This is the rear half of a battery wall light, 300,000 a year, for dry rooms. Heights are from its rear face, positions from its centre, in mm. A 76 x 114 front frame meets it at 6.5, held by 2.2 x 8 screws at (±31.7, ±50.7). It carries a 60 x 98 reflector at 16.1, with 1.8 dowels at (±10, ±47), and a 70 x 22 circuit board at 3.5. A collar is screwed down at (±10.6, 0), height 8.2. In the collar, 3 mm lever pins lie along X at 15, and below them a 5 mm coil spring rocks at (-3.5, 0, 2.7) with up to 15 N. Four AAA cells lie across at y = ±37 and ±48, axes at 6.8, between 0.4 contact plates 51.3 over their backs, behind two removable 56.6 x 26.6 covers. It must hang on 3 to 3.5 mm screws without lifting at 3 N, and hold four 15 x 3 magnets and two 7 x 50 x 1.5 pads.

One ABS moulding can locate all these neighbours, and the volume pays for its tool. Every opening faces the front or the rear, so the mould needs no slides: the cell bays open rearward, the magnet pockets inward.

The magnets rest behind 0.5 mm lips, so steel pulls them against plastic and not against glue. T-slots hold the contact plates, and their ribs stand 0.5 mm proud of the contact cones to keep a reversed cell off them.

Each keyhole has an 8 mm entry, a 2.7 mm neck and a 3.6 mm seat between two slit jaws. The jaws spread for the shank and close behind it, which resists the lift.

Cradle posts reach 13.8 mm and cup the lever pins from below. The spring rocks on a ridge with an edge of 0.4 mm radius, and a nub enters the coil to keep it in place. Thin props carry the reflector at its edges and near the middle. The case screws sit in 4.8 mm wells, so their heads stay clear of the wall.

The model, in CadQuery:

```python
"""Back housing."""

from math import cos, radians, sin, tan
import cadquery as cq

SIDES = (1, -1)
WIDTH, LENGTH, DEPTH, CORNER = 76, 114, 20, 4
SEAM = 6.5
EDGE_R = 0.5
FINE_R = 0.3
WINDOW_L = 95
WALL, FLOOR, THIN, RIB = 2, 1.5, 1.2, 1
DRAFT, RIB_DRAFT, FIT, PLAY = 1, 0.6, 0.1, 0.2
LIP_T, LIP_H = 0.9, 1.2  # lap in the seam
PILOT = 1.8
CLEAR = 2.4
BOSS_D = 4.7
SINK_D = 4.8
SCREW_X, SCREW_Y = 31.7, 50.7
KEY_ENTRY, KEY_NECK, KEY_SEAT, KEY_DROP, KEY_YS = 8, 2.7, 3.6, 6, (15, -21)  # keyholes for 3.5 mm wood screws, heads 3 off the wall
JAWS_W, JAWS_L, JAWS_H, JAWS_SLIT = 5.6, 13.5, 3, 1.6
MAGNET_D, MAGNET_T, MAGNET_SEAT, MAGNET_LIP, MAGNET_X, MAGNET_Y = 15, 3, 15.3, 0.5, 18, 20.5  # neodymium N42
PAD_W, PAD_L, PAD_T, PAD_R, PAD_X, PAD_GAP = 7, 50, 1.5, 1, 31.5, 0.5
SOCKET_D = 2.2
DOWEL_X = 10
DOWEL_Y = 47
PROP_W, PROP_X, PROP_Y, MID_PROP_Y = 4, 28, 15, 21  # props under the reflector's long edges, corners and middle
MIRROR_Z = DEPTH - FLOOR - THIN
PIVOT_Z = 15
SEAT_D = 3.2
CRADLE_X = 7.2
CRADLE_W = 3
EAR_X = 10.6
EAR_Z = 8.2
COIL_X = -3.5
TAIL_W = 5.2
RIDGE_Z = 2.7
RIDGE_T = 6
ROCKER_R = 0.4
NUB_W = 3.5
NUB_L = 1.6
RIDGE_NUB = 3.3
RIDGE = (COIL_X, 0, RIDGE_Z)
BOARD_Z = 3.5
CELL_L = 44.3
CELL_PITCH = 11
CELL_Z = 6.8
PLATE_T = 0.4
PLATE_W = 9.6
PLATE_UP = 5.4
PLATE_EDGE = 1.2
BUTTON_D = 4.8
BUTTON_H = 0.8
BUTTON_SLOPE = 25
TAB_W = 2.5
TAB_X = 2.5
SPRING_D = 4.2
SPRING_WIRE = 0.5
SPRING_L = 5
SPRING_SEAT = PLATE_T + ((BUTTON_D - SPRING_D) / 2 + SPRING_WIRE) * tan(radians(BUTTON_SLOPE))  # the end coil lies on the cone's flank
BAY_Y, DIVIDER_L, DIVIDER_H, HOLDER_Z = 42.5, 25, 4, 3
GUARD = 0.5  # the holders stand proud of the buttons, so a reversed cell makes no contact
BAY_L, BAY_W, BAY_H = SPRING_SEAT + SPRING_L + CELL_L + BUTTON_H + PLATE_T, 2 * CELL_PITCH, CELL_Z + PLATE_UP
ROOF_Z = BAY_H + THIN
CELL_YS = [end * BAY_Y + side * CELL_PITCH / 2 for end in (1, -1) for side in (1, -1)]
COVER_W, COVER_GAP = 56.6, 0.3
COVER_IN = BAY_Y - BAY_W / 2 - THIN
LATCH_X = 31.7
LATCH_Y = 40
LATCH_W = 12
NAIL_W, NAIL_L = 8, 2.5
TONGUE_W, TONGUE_L, TONGUE_PITCH = 4, 1.5, 9


def two(x, y):
    return [(x, y), (-x, -y)]


def four(x, y):
    return two(x, y) + two(x, -y)


def inset(by):
    """Width, length and corner radius of the case, so far inside its outline."""
    return WIDTH - 2 * by, LENGTH - 2 * by, CORNER - by


def level(piece, z):
    """The edges of a piece that lie at this height."""
    return piece.edges().filter(lambda e: abs(e.Center().z - z) < 0.01)


def drafted(outline, z0, z1, at, draft):
    """An outline at z0, extruded so that it narrows toward z1, at each of the points."""
    piece = cq.Workplane("XY").placeSketch(outline).extrude(abs(z1 - z0), taper=draft)
    if z1 < z0:
        piece = piece.rotate((0, 0, 0), (1, 0, 0), 180)
    shape = piece.val()
    return cq.Workplane("XY", origin=(0, 0, z0)).pushPoints(at).eachpoint(lambda loc: shape.moved(loc), True)


def block(w, l, r, z0, z1, at=((0, 0),), draft=DRAFT):
    """A drafted pad or pocket, w x l with corners r at z0, that narrows toward z1."""
    outline = cq.Sketch().rect(w, l)
    if r:
        outline = outline.vertices().fillet(r).reset()
    return drafted(outline, z0, z1, at, draft)


def post(d, z0, z1, at=((0, 0),), draft=DRAFT):
    """A drafted boss or bore, d across at z0, that narrows toward z1."""
    return drafted(cq.Sketch().circle(d / 2), z0, z1, at, draft)


def rocker(long, thick, high, nub):
    """A blade on whose round edge, the X axis, an end coil of the toggle spring rocks; its nub stands in the coil."""
    x, y = ROCKER_R * cos(radians(15)), -ROCKER_R * sin(radians(15))
    blade = (
        cq.Workplane("YZ")
        .moveTo(-x, y)
        .threePointArc((0, -ROCKER_R), (x, y))
        .lineTo(thick / 2, high)
        .lineTo(-thick / 2, high)
        .close()
        .extrude(long, both=True)
        .intersect(block(long, 2 * thick, 0, high, -NUB_L, draft=RIB_DRAFT))
        .union(block(NUB_W, nub, nub / 2 - FIT, high, -NUB_L, draft=RIB_DRAFT))
    )
    return level(blade, -NUB_L).fillet(nub / 2 - FINE_R)


bays, ears, magnets, pads = two(0, BAY_Y), two(EAR_X, 0), four(MAGNET_X, MAGNET_Y), two(PAD_X, 0)
screws, dowels, shelf = four(SCREW_X, SCREW_Y), four(DOWEL_X, DOWEL_Y), MIRROR_Z - THIN
recess_w, recess_l, end = COVER_W + 2 * COVER_GAP, LENGTH / 2 - COVER_IN + COVER_GAP, LENGTH / 2 - WALL
holder, flare = PLATE_T + BUTTON_H + GUARD, 2 * (BAY_H - FLOOR) * tan(radians(RIB_DRAFT))

# tray with a lip
back = level(block(*inset(0), SEAM, 0), 0).fillet(EDGE_R)
back = back.union(block(*inset(WALL - LIP_T), SEAM, SEAM + LIP_H))
back = back.cut(block(*inset(WALL), SEAM + LIP_H, FLOOR))
back = level(back, FLOOR).fillet(EDGE_R)

# two bays, open to the rear, each in a recess for its cover and with a rib between its cells
back = back.union(block(recess_w + 2 * THIN, recess_l, 0, FLOOR, FLOOR + THIN, two(0, (LENGTH - recess_l) / 2 - THIN)))
back = back.union(block(BAY_L + 2 * FLOOR, BAY_W + flare + 2 * THIN, 0, FLOOR, ROOF_Z, bays, RIB_DRAFT))
back = level(back, ROOF_Z).fillet(RIB)
back = back.union(block(BAY_L + 2 * FLOOR, THIN, 0, FLOOR, SEAM + LIP_H, two(0, end)))
back = back.cut(block(recess_w, recess_l, 0, 0, FLOOR, two(0, (LENGTH - recess_l) / 2)))
back = back.cut(block(BAY_L + flare, BAY_W + flare, 0, FLOOR, BAY_H, bays, RIB_DRAFT))
back = level(back, BAY_H).edges("|X").fillet(RIB)
back = back.union(block(DIVIDER_L, THIN, 0, BAY_H, BAY_H - DIVIDER_H, bays))

# T-slots for the contacts; in the roof, slits for their lugs and wide notches round their solder tags
back = back.union(
    block(2 * holder - RIB, BAY_W + THIN, 0, BAY_H, HOLDER_Z, four((BAY_L - RIB) / 2, BAY_Y), RIB_DRAFT)
)
for side, wide, ys in ((-1, PLATE_W, CELL_YS), (1, PLATE_W + CELL_PITCH, (BAY_Y, -BAY_Y))):
    for t, w in ((PLATE_T + PLAY, wide + 2 * PLAY), (2 * holder, wide - 2 * PLATE_EDGE)):
        slots = [(side * (BAY_L - t) / 2, y) for y in ys]
        back = back.cut(block(t + flare, w + flare, 0, FLOOR, BAY_H, slots, RIB_DRAFT))
    slits = [(side * (BAY_L - RIB) / 2, y + side * TAB_X) for y in ys]
    back = back.cut(block(RIB, TAB_W + 2 * PLAY, 0, BAY_H, ROOF_Z, slits, 0))
notches = [(-BAY_L / 2, y + TAB_X) for y in CELL_YS]
back = back.cut(block(2 * (FLOOR + FIT), TAB_W + 2 * RIB, 0, BAY_H, ROOF_Z, notches, 0))

# the end walls are cored out beside the cells
back = back.cut(block(BAY_L + flare, 2 * WALL, 0, FLOOR, SEAM - PLAY, two(0, end - WALL), RIB_DRAFT))

# openings for each cover's tongues and latch, and a notch for the fingernail
reach = (COVER_W - BAY_L) / 2 + TONGUE_L + 2 * PLAY
for side in SIDES:
    tongues = two(-(BAY_L + reach) / 2, LATCH_Y + side * TONGUE_PITCH / 2)
    back = back.cut(block(reach, TONGUE_W + 2 * PLAY, 0, FLOOR, HOLDER_Z, tongues, 0))
reach = LATCH_X - BAY_L / 2 - FLOOR
back = back.cut(block(reach, LATCH_W + 2 * PLAY, 0, 0, FLOOR + THIN, two(LATCH_X - reach / 2, LATCH_Y), 0))
back = back.cut(block(2 * NAIL_L, NAIL_W, WALL, 0, FLOOR, two(LATCH_X, LATCH_Y), 0))

# sunk seats for the case screws, and sockets and props for the reflector
back = back.union(post(SINK_D + 2 * RIB, FLOOR, SEAM, screws))
back = back.cut(post(SINK_D, 0, SEAM - FLOOR, screws))
back = back.cut(post(CLEAR, 0, SEAM, screws, 0))
back = back.union(post(SOCKET_D + 2 * RIB, ROOF_Z, shelf, dowels))
back = back.cut(post(SOCKET_D, ROOF_Z, shelf, dowels, 0))
for w, l in ((PROP_W, THIN), (THIN, PROP_W)):
    back = back.union(block(w, l, 0, FLOOR, shelf, four(PROP_X, PROP_Y), RIB_DRAFT))
back = back.union(
    block(PROP_W, THIN, 0, FLOOR, shelf, four((BAY_L + PROP_W) / 2 + THIN, WINDOW_L / 2), RIB_DRAFT)
)
back = back.union(block(FLOOR, PROP_W, 0, FLOOR, shelf, four(CRADLE_X, MID_PROP_Y), RIB_DRAFT))

# pad recesses, and pockets that take the magnets from inside, behind a lip
back = back.union(post(MAGNET_SEAT + 2 * THIN, FLOOR, MAGNET_LIP + MAGNET_T, magnets))
back = back.union(
    block(PAD_W + 2 * (PAD_GAP + THIN), PAD_L + 2 * (PAD_GAP + THIN), 0, FLOOR, PAD_T + THIN, pads)
)
back = back.cut(post(MAGNET_SEAT, MAGNET_LIP, MAGNET_LIP + MAGNET_T, magnets, 0))
back = back.cut(post(MAGNET_D - THIN, 0, MAGNET_LIP, magnets, 0))
back = back.cut(block(PAD_W + 2 * PAD_GAP, PAD_L + 2 * PAD_GAP, PAD_R + PAD_GAP, 0, PAD_T, pads))

# keyholes: the screw's shank snaps through a neck between two sprung jaws, so the toggle can't lift the lamp
back = back.union(block(KEY_ENTRY - RIB, JAWS_L, 0, FLOOR, JAWS_H, [(0, y + JAWS_L / 2 + WALL) for y in KEY_YS]))
middle = [(0, JAWS_L / 2)]
keyhole = (
    block(KEY_ENTRY, JAWS_L, 0, 0, JAWS_H, middle, 0)
    .cut(block(JAWS_W, JAWS_L, 0, 0, JAWS_H, middle, 0))
    .union(block(JAWS_SLIT, JAWS_L, 0, 0, JAWS_H, middle, 0))
    .union(block(KEY_NECK, KEY_DROP, 0, 0, JAWS_H, [(0, KEY_DROP / 2)], 0))
    .union(post(KEY_ENTRY, 0, JAWS_H, draft=0))
    .union(post(KEY_SEAT, 0, JAWS_H, [(0, KEY_DROP)], 0))
    .edges("|Z")
    .edges(">Y")
    .fillet(EDGE_R)
)
for y in KEY_YS:
    back = back.cut(keyhole.translate((0, y, 0)))

# switch holder: rails from bay to bay for the board, cradle posts and ear bosses
back = back.union(block(THIN, 2 * COVER_IN, 0, FLOOR, BOARD_Z, two(CRADLE_X, 0)))
back = back.union(block(FLOOR, CRADLE_W, 0, FLOOR, PIVOT_Z - THIN, two(CRADLE_X, 0), RIB_DRAFT))
back = back.cut(cq.Workplane("YZ", origin=(0, 0, PIVOT_Z)).circle(SEAT_D / 2).extrude(EAR_X, both=True))
back = back.union(block(EAR_X - CRADLE_X, 2 * THIN, 0, FLOOR, EAR_Z, two((EAR_X + CRADLE_X) / 2, 0)))
back = back.union(post(BOSS_D, FLOOR, EAR_Z, ears))
back = back.cut(post(PILOT, EAR_Z, THIN, ears, RIB_DRAFT))

# ridge under the toggle spring; on its flank the loose spring leans toward the lever's tail, which will press on it, while the lever is fitted
ridge = rocker(TAIL_W + THIN, RIDGE_T, RIDGE_Z - FLOOR, RIDGE_NUB)
back = back.union(ridge.rotate((0, 0, 0), (1, 0, 0), 180).translate(RIDGE))

result = back
```
